A scroll chuck for a welding table needs its back closed. The piece lies between chuck body and table. Heights are from the table's face.
- Table: 80 mm recess, 2 mm deep.
- Chuck body: 80 mm bore; its hub, 120 mm across, rests at 6 mm.
- Scroll: turns round that hub. Its foot, a ring from 120 to 136 mm across, lies at 6.05 mm and has to be kept from dropping.
- Three M8 screws on a 100 mm circle, at 60, 180 and 300 degrees, pull the body down on the table.
- The body has three M5 threads on the same circle, at 30, 150 and 270 degrees. The chuck must stay together off the table.
- Keep 70 mm free through the middle.
- Load in the joint: 360 N across and 23 N m tipping.
- 600 a year.

One ring can do three jobs: hold the scroll up, centre the chuck and carry the clamping force. It is turned from S235. The load is mostly compression under the screws, so nothing stronger is needed.

The ring is 6 mm thick, which sets the hub's height, and 136 mm across. Its outer 8 mm lies under the scroll's foot with 0.05 mm of play, so the scroll turns freely while the M8 screws are tight.

A spigot of 79.94 mm stands out 1.5 mm on both faces. The upper one fits the body's bore and the lower one the table's recess, so both are centred from the same piece. The recess is deeper than the spigot, so the flat faces meet first. The 75 mm bore leaves the middle open.

Three 9 mm holes let the M8 screws through. Between them, three M5 screws are countersunk from below, flush with the face that lies on the table.

The part in CadQuery (millimetres):

```python
"""Retainer."""

import math
import cadquery as cq

CLEAR = {3: 3.4, 4: 4.5, 5: 5.5, 6: 6.6, 8: 9, 10: 11}
SUNK_HEAD = 2.24  # ISO 10642 head, in diameters
LEAD_IN = 0.5
CHUCK_BORE = 80
CHUCK_PCD = 100
RETAINER_D, RETAINER_T, RETAINER_BORE, REGISTER, RETAINER_ANGLES = 136, 6, 75, 1.5, (30, 150, 270)
MOUNT_ANGLES = (60, 180, 300)


def polar(r, degrees):
    return r * math.cos(math.radians(degrees)), r * math.sin(math.radians(degrees))


def half_section(points):
    """The section of a round piece, from (diameter, z) corners."""
    return cq.Workplane("XZ").polyline([(d / 2, z) for d, z in points]).close()


CHUCK_MOUNTS = [polar(CHUCK_PCD / 2, a) for a in MOUNT_ANGLES]
RETAINER_SCREWS = [polar(CHUCK_PCD / 2, a) for a in RETAINER_ANGLES]
RETAINER_SPIGOT = CHUCK_BORE - 0.06

top = RETAINER_T + REGISTER
retainer = (
    half_section([
        (RETAINER_BORE, -REGISTER),
        (RETAINER_SPIGOT - 1, -REGISTER),
        (RETAINER_SPIGOT, LEAD_IN - REGISTER),
        (RETAINER_SPIGOT, 0),
        (RETAINER_D - 1, 0),
        (RETAINER_D, LEAD_IN),
        (RETAINER_D, RETAINER_T - LEAD_IN),
        (RETAINER_D - 1, RETAINER_T),
        (RETAINER_SPIGOT, RETAINER_T),
        (RETAINER_SPIGOT, top - LEAD_IN),
        (RETAINER_SPIGOT - 1, top),
        (RETAINER_BORE, top),
    ])
    .revolve(360, (0, 0, 0), (0, 1, 0))
    .copyWorkplane(cq.Workplane("XY", origin=(0, 0, top)))
    .pushPoints(CHUCK_MOUNTS)
    .hole(CLEAR[8])
    # screw heads sink into the underside; YX faces down, with x and y swapped
    .copyWorkplane(cq.Workplane("YX"))
    .pushPoints([(y, x) for x, y in RETAINER_SCREWS])
    .cskHole(CLEAR[5], 2 * SUNK_HEAD * 2.5, 90)
)

result = retainer
```
